A palm-sized toy car opens into a robot, and this piece closes the torso from below and carries the sprung pawl that keeps it shut; 200,000 are needed a year. Measured from the pawl's axis on the centre plane, the pawl is 5.4 mm wide, its 1.6 mm journals reach 4 mm to each side, and at rest its rear part lies 0.85 mm above the axis; it is dropped in from above and pulls rearward with up to 24 N. The cab above begins at 2.3 mm, with a 3 mm post (1.1 mm pilot hole) 3.9 mm ahead that ends at 1.8 mm, and two ribs, 1.2 mm long and 2.95 to 3.95 mm out, that hold the journals down; the head's two tabs, 2.2 to 3.4 mm out and from 5.4 mm ahead, must be held up at 0.6 mm. Room ends 3.6 mm behind, 6.7 mm ahead and 4 mm below, or 2.5 mm below behind the axis; to each side the cab's walls, which hang to 0.4 mm below the axis, leave 5.5 mm, narrowing from 2.6 mm ahead to 4.7 mm at the front, and below these walls room ends at 6 mm.

The pawl's pull decides the inside. Each journal takes 12 N on 1.6 x 1.15 mm, or 6.5 MPa, which ABS bears easily, so the journals run straight in the moulding. Solid cheeks, 4.3 mm long, stand on both sides of the pawl. Their slots are 1.7 mm wide, open upward and flared, so the pawl drops in and the cab's ribs close them.

A sill 0.85 mm above the axis carries the resting pawl. The rest is a tub with walls of 1 to 1.4 mm, all drawn in one direction, so the mould needs no slides.

The cab's post enters a 3.08 mm socket, 0.5 mm deep, which takes the side load, while one 1.4 mm screw clamps through a 1.2 mm flange in a 4.9 mm boss. Two notches at the front end 0.6 mm above the axis and hold up the head's tabs. Three low ribs cross the underside at the rear.

CAD program (CadQuery, mm):

```python
"""Chest.

x runs forward from the car's rear axle, z up from the floor, w outward to the right (w = -y).
The pawl's axis lies across the car at x = 21.9, z = 8.2.
"""

from math import hypot, radians, tan

import cadquery as cq

WALL = 1.4
DRAFT = 0.7
PLAY, END_PLAY = 0.15, 0.1  # at the end of each journal; on the width of its slot and at each side of the pawl
CLOSE_PLAY = 0.08  # on the diameter of the socket for the cab's post
LEAD_IN = 0.2
PAWL_PIVOT = (21.9, 8.2)
SCREW_HOLE_D = 1.6
SCREW_WELL_D = 2.85
SCREW_BOSS_D = 4.9
SCREW_FLANGE, POST_D = 1.2, 3
SPIGOT = 0.5  # the cab's post stands so deep in its boss
CHEST_SCREW_X, CHEST_TOP = 25.8, 10.5
HEAD_TOP = 9.9
NECK_X, NECK_W, NECK_THICK = 27.3, (2.2, 3.4), 1.1  # two tabs that the chest holds in
CHEST_PLAN, CHEST_CORNER_R = [(18.6, 5.3), (24, 5.3), (28.4, 4.55)], 0.6
CHEST_SIDE = [(18.5, 11), (18.6, 6.3), (21.6, 6.3), (22.8, 4.9), (27.4, 4.7), (28.4, 5.8), (28.5, 11)]
CHEST_FLANK = [(5.6, 7.6), (3.8, 4.7)]  # (w, z)
CHEST_ROOM_PLAN = [(19.7, 4.1), (24, 4.1), (27.2, 3.5)]
CHEST_ROOM_SIDE = [(18, 11), (18, 7.3), (22.3, 7.3), (23.4, 6.1), (26.9, 5.9), (28, 7.1), (28, 11)]
BELLY_RIBS, BELLY_RIB_X, BELLY_RIB_PITCH, BELLY_RIB_SIZE = 3, 20.1, 1, (0.6, 6)
PAWL_BEARING_X = (19.5, 23.8)
KEEPER_X = 17
PAWL_W, PAWL_JOURNAL_D, PAWL_JOURNAL_W = 2.7, 1.6, 4
PAWL_Z = (9.05, 10.5)


def level(z, x=0):
    return cq.Workplane("XY", origin=(x, 0, z))


def both(corners):
    """The right half of a plan, completed by its left half."""
    return [(x, -w) for x, w in corners] + [(x, w) for x, w in reversed(corners)]


def side_prism(corners):
    return cq.Workplane("XZ").polyline(corners).close().extrude(6, both=True)


def flank_prism(inset=0):
    """The space between the two sloping flanks, each set in by inset."""
    (w0, z0), (w1, z1) = CHEST_FLANK
    slope = (w0 - w1) / (z0 - z1)
    low, high = [(w0 + (z - z0) * slope - inset * hypot(1, slope), z) for z in (4, 11)]
    return (
        cq.Workplane("YZ", origin=(17, 0, 0))
        .polyline([(-low[0], low[1]), low, high, (-high[0], high[1])])
        .close()
        .extrude(12)
    )


def journal_slot(w, centre, d, top, length):
    """A slot with a flared mouth at the height top, on whose floor a journal lies."""
    r, flare = (d + END_PLAY) / 2, 0.45
    x, z = centre[0], centre[1] + END_PLAY / 2
    return (
        cq.Workplane("XZ", origin=(0, -w, 0))
        .moveTo(x + r, z)
        .lineTo(x + r, top - flare)
        .lineTo(x + r + flare, top)
        .lineTo(x - r - flare, top)
        .lineTo(x - r, top - flare)
        .lineTo(x - r, z)
        .threePointArc((x, z - r), (x + r, z))
        .close()
        .extrude(length)
    )


cheek = PAWL_W + END_PLAY

# the pawl's bearings stand in the room and widen towards the floor
bearing_h = 6
spread = 2 * bearing_h * tan(radians(DRAFT))
bearing_x, bearing_w = sum(PAWL_BEARING_X) / 2, (cheek + 6) / 2
bearings = (
    level(CHEST_TOP - bearing_h)
    .pushPoints([(bearing_x, -bearing_w), (bearing_x, bearing_w)])
    .rect(PAWL_BEARING_X[1] - PAWL_BEARING_X[0] + spread, 6 - cheek + spread)
    .extrude(bearing_h, taper=DRAFT)
)

room = (
    level(CHEST_TOP)
    .polyline(both(CHEST_ROOM_PLAN))
    .close()
    .extrude(-7, taper=DRAFT)
    .intersect(side_prism(CHEST_ROOM_SIDE))
    .intersect(flank_prism(WALL))
    .cut(bearings)
)

chest_corners = both(CHEST_PLAN)
chest_plan = (
    cq.Sketch()
    .polygon([*chest_corners, chest_corners[0]])
    .vertices(">X")
    .fillet(CHEST_CORNER_R)
    .reset()
)
chest = (
    level(CHEST_TOP)
    .placeSketch(chest_plan)
    .extrude(-7, taper=DRAFT)
    .intersect(side_prism(CHEST_SIDE))
    .intersect(flank_prism())
    .cut(room)
)

neck_x, neck_w = NECK_X - 0.4, NECK_W[0] - 0.1
necks = (
    level(CHEST_TOP)
    .pushPoints([((neck_x + 30) / 2, way * (neck_w + 6) / 2) for way in (1, -1)])
    .rect(30 - neck_x, 6 - neck_w)
    .extrude(HEAD_TOP - NECK_THICK - CHEST_TOP)
)
chest = chest.cut(necks)

ribs = (
    level(CHEST_SIDE[1][1] + 0.1, BELLY_RIB_X)
    .rarray(BELLY_RIB_PITCH, 1, BELLY_RIBS, 1)
    .rect(*BELLY_RIB_SIZE)
    .extrude(-0.4, taper=15)
)
chest = chest.union(ribs)

# the pawl lies on this sill
sill = (
    level(PAWL_Z[0], (KEEPER_X + PAWL_PIVOT[0]) / 2)
    .rect(PAWL_PIVOT[0] - KEEPER_X, 2 * cheek)
    .extrude(2)
)
chest = chest.cut(sill)

boss = (
    level(CHEST_TOP, CHEST_SCREW_X)
    .circle(SCREW_BOSS_D / 2)
    .extrude(CHEST_SIDE[3][1] + WALL / 2 - CHEST_TOP, taper=-DRAFT)
)
chest = chest.union(boss)

slot = journal_slot(cheek - 0.1, PAWL_PIVOT, PAWL_JOURNAL_D, CHEST_TOP, PAWL_JOURNAL_W + PLAY - cheek + 0.1)
chest = chest.cut(slot).cut(slot.mirror("XZ"))

# the socket for the end of the cab's post, with a lead-in
seat_r = (POST_D + CLOSE_PLAY) / 2
seat = (
    cq.Workplane("XZ", origin=(CHEST_SCREW_X, 0, CHEST_TOP))
    .polyline([(0, 0), (seat_r + LEAD_IN, 0), (seat_r, -LEAD_IN), (seat_r, -SPIGOT), (0, -SPIGOT)])
    .close()
    .revolve(360, (0, 0), (0, 1))
)
well = (
    level(CHEST_TOP - SPIGOT - SCREW_FLANGE, CHEST_SCREW_X)
    .circle(SCREW_WELL_D / 2)
    .extrude(-6, taper=-DRAFT)
)
screw_hole = level(CHEST_TOP, CHEST_SCREW_X).circle(SCREW_HOLE_D / 2).extrude(-2)

result = chest.cut(seat).cut(well).cut(screw_hole)
```
